A scrubbing disc for a window-cleaning robot turns a removable pad ring at 28 rpm and lets suction air through its middle; each robot has two, so 200,000 are needed a year. Heights are in mm from the glass, on the disc's axis: a shaft with a hexagon of 6.5 across flats comes down from a thrust washer at 18 to its end at 8.5, with an M3 thread in that end, and drives with up to 2 N m; a fixed plate at 16 has a 30 mm air opening, outside which a soft ring seal of 15.9 inner radius and 3.2 width must ride on the disc. The pad ring, 98.4 in bore, has an inner ledge at height 6, twelve pointed keys 2.2 wide and 3.8 high between radii 47.6 and 50, and six hooks that spring over an edge at 13; the user pushes it on at any angle.

Air needs an open middle and the torque needs a strong one, so a 12 mm hub carries the rim on nine spokes, 2.6 mm thick. The whole disc is moulded in ABS.

The spokes are 11.5 mm deep where they leave the hub, with 0.8 mm rounds. Even if all of the 2 N m bent them there, each would take 222 N mm, or about 20 MPa. Further out they drop to clear the fixed plate. The hub has the shaft's hexagon, and a floor 1.5 mm thick for the screw.

Outside the 15 mm radius opening, a groove 3 mm wide, whose inner wall stretches the seal by 0.5 mm, holds it. The plate beyond is 2 mm thick with 18 ribs underneath, and ends in a rim of 48.9 mm radius and 13 mm height for the hooks.

Under the rim are sixty notches with pointed teeth between them. Sixty is a multiple of twelve, so the pointed keys slide in from any angle. A plain land inside the notches meets the ring's ledge and keeps air from leaking through them.

CAD program (FreeCAD, mm):

```python
"""Disc."""

import math
import FreeCAD as App
import Part
from FreeCAD import Vector

RIB_T = 1.5
DRAFT = 1
M3_CLEAR = 3.2
PORT_R = 15
SHAFT_Z = 8.5
SHAFT_HEX = 6.5
LOW_BUSH, LOW_BUSH_Z = (8, 12, 8, 16, 2), 21  # bore, outside, length, flange, its thickness; seat
THRUST = (8, 14, 1)  # DIN 988
HUB_TOP = LOW_BUSH_Z - LOW_BUSH[4] - THRUST[2]
DISC_R, DISC_Z, DISC_PLATE, DISC_RIM_Z, DISC_HUB, DISC_SPOKES, SPOKE_T, DISC_RIBS = 48.9, 6, (9, 11), 13, 12, 9, 2.6, 18
SPOKE_ROUND, SPOKE_SHOULDER = 0.8, 1.5  # where the spokes leave the hub, and how far they keep its height
SEAL_R = (16.4, 19.4)
SEAL_GROOVE_Z = 13.5
DISC_TEETH = 60
DISC_LAND_R = (45.8, 47.3)
RING_KEY = (2.2, 3.8, 1.3, 0.3)
RING_KEY_PLAY = 0.3
SLOPE = math.tan(math.radians(DRAFT))
ORIGIN, AXIS_Z = Vector(0, 0, 0), Vector(0, 0, 1)


def polygon(points):
    """A closed wire through the points."""
    return Part.makePolygon(points + points[:1])


def rib(start, end, thick, root, tip):
    """A drafted rib along X from start to end, that thick at its root."""
    wires = []
    for z, inset in ((root, 0), (tip, abs(tip - root) * SLOPE)):
        a, b, y = start + inset, end - inset, thick / 2 - inset
        wires.append(polygon([Vector(a, -y, z), Vector(b, -y, z), Vector(b, y, z), Vector(a, y, z)]))
    return Part.makeLoft(wires, True, True)


def turned(*profile, seam=0):
    """A profile of (radius, height) corners, revolved about Z, with its seam at that angle."""
    face = Part.Face(polygon([Vector(r, 0, z) for r, z in profile]))
    return face.revolve(ORIGIN, AXIS_Z, 360).rotated(ORIGIN, AXIS_Z, seam)


def pointed(r, count, length, corners):
    """Teeth that run outward from r, with an outline of (across, height) corners."""
    tooth = Part.Face(polygon([Vector(r, y, z) for y, z in corners])).extrude(Vector(length, 0, 0))
    return [tooth.rotated(ORIGIN, AXIS_Z, 360 * k / count) for k in range(count)]


def polar(r, degrees):
    return r * math.cos(math.radians(degrees)), r * math.sin(math.radians(degrees))


def hexagon(across, start, end):
    corners = [Vector(*polar(across / math.sqrt(3), 60 * k), start) for k in range(6)]
    return Part.Face(polygon(corners)).extrude(Vector(0, 0, end - start))


def star(z):
    """The outline of the hub and its spokes at height z, rounded where they meet."""
    inset = SLOPE * (z - DISC_Z - 0.5)
    r = DISC_HUB / 2 + SLOPE * (HUB_TOP - z)
    half, reach, fillet = SPOKE_T / 2 - inset, PORT_R + 0.8 - inset, SPOKE_ROUND + inset
    across = half + fillet
    turn = math.degrees(math.asin(across / (r + fillet)))
    x = polar(r + fillet, turn)[0]
    dx, dy = polar(fillet, 135 - turn / 2)
    outline = [
        polar(r, -turn), (x + dx, dy - across), (x, -half),
        (reach, -half), (reach, half),
        (x, half), (x + dx, across - dy), polar(r, turn),
        polar(r, 180 / DISC_SPOKES), polar(r, 360 / DISC_SPOKES - turn),
    ]
    edges = []
    for k in range(DISC_SPOKES):
        rotation = App.Rotation(AXIS_Z, 360 * k / DISC_SPOKES)
        p = [rotation.multVec(Vector(px, py, z)) for px, py in outline]
        edges += [
            Part.Arc(p[0], p[1], p[2]).toShape(),
            Part.LineSegment(p[2], p[3]).toShape(),
            Part.LineSegment(p[3], p[4]).toShape(),
            Part.LineSegment(p[4], p[5]).toShape(),
            Part.Arc(p[5], p[6], p[7]).toShape(),
            Part.Arc(p[7], p[8], p[9]).toShape(),
        ]
    return Part.Wire(edges)


DISC_TOP = DISC_PLATE[1]
HUB_FLOOR = SHAFT_Z - 1.5

under, (land_in, land_out), (width, height, point, flat) = DISC_PLATE[0], DISC_LAND_R, RING_KEY
pitch, gap, roof = 2 * math.pi * DISC_R / DISC_TEETH, width / 2 + RING_KEY_PLAY, DISC_Z + height + RING_KEY_PLAY

# hub with its spokes, which are deepest where the torque bends them most
hub = Part.makeLoft([star(DISC_Z + 0.5), star(HUB_TOP)], True, True)
hub = hub.cut(turned((DISC_HUB / 2 + SPOKE_SHOULDER, HUB_TOP), (PORT_R - 0.5, SEAL_GROOVE_Z - 0.5), (PORT_R + 2, SEAL_GROOVE_Z - 0.5), (PORT_R + 2, HUB_TOP), seam=180 / DISC_SPOKES))

disc = turned((PORT_R, DISC_Z + 0.5), (PORT_R + 1.4, DISC_Z + 0.5), (PORT_R + 1.5, under), (land_in - 0.1, under), (land_in, DISC_Z), (DISC_R - 0.7, DISC_Z), (DISC_R - 0.05, DISC_Z + 1.4), (DISC_R, DISC_TOP),
              (DISC_R - 0.04, DISC_RIM_Z), (DISC_R - 1.4, DISC_RIM_Z), (DISC_R - 1.5, DISC_TOP), (SEAL_R[1] + 1.4, DISC_TOP), (SEAL_R[1] + 1.3, SEAL_GROOVE_Z), (SEAL_R[1] + 0.05, SEAL_GROOVE_Z), (SEAL_R[1], DISC_TOP), (SEAL_R[0], DISC_TOP), (SEAL_R[0] - 0.05, SEAL_GROOVE_Z), (PORT_R + 0.15, SEAL_GROOVE_Z))
disc = disc.fuse(hub).removeSplitter()
spoke_rib = rib(PORT_R + 0.8, land_in + 0.6, RIB_T - 0.2, under, DISC_Z + 0.5)
disc = disc.fuse([spoke_rib.rotated(ORIGIN, AXIS_Z, 360 * k / DISC_RIBS) for k in range(DISC_RIBS)]).removeSplitter()

disc = disc.cut(hexagon(SHAFT_HEX + 0.05, SHAFT_Z, HUB_TOP))
disc = disc.cut(Part.makeCone(SHAFT_HEX / 2, SHAFT_HEX / 2 + 2 * math.tan(math.radians(20)), 2, Vector(0, 0, HUB_TOP - 2)))
disc = disc.cut(Part.makeCylinder(6.2 / 2, HUB_FLOOR - DISC_Z, Vector(0, 0, DISC_Z)))
disc = disc.cut(Part.makeCylinder(M3_CLEAR / 2, SHAFT_Z - HUB_FLOOR, Vector(0, 0, HUB_FLOOR)))

mouth = (pitch - flat) / 2 - 0.1  # the notches drive the pad ring; between them stand pointed teeth
notch = [(mouth, DISC_Z), (gap, DISC_Z + point), (gap - 0.05, roof)]
disc = disc.cut(pointed(land_out, DISC_TEETH, 3, notch + [(-y, z) for y, z in notch[::-1]]))
backs = turned((land_out - 0.5, DISC_Z), (land_out + 0.02, DISC_Z), (land_out + 0.1, roof + 0.2), (land_out - 0.5, roof + 0.2), seam=180 / DISC_TEETH)  # drafts their backs
disc = disc.fuse(backs).removeSplitter()

result = disc
Part.show(result)
```
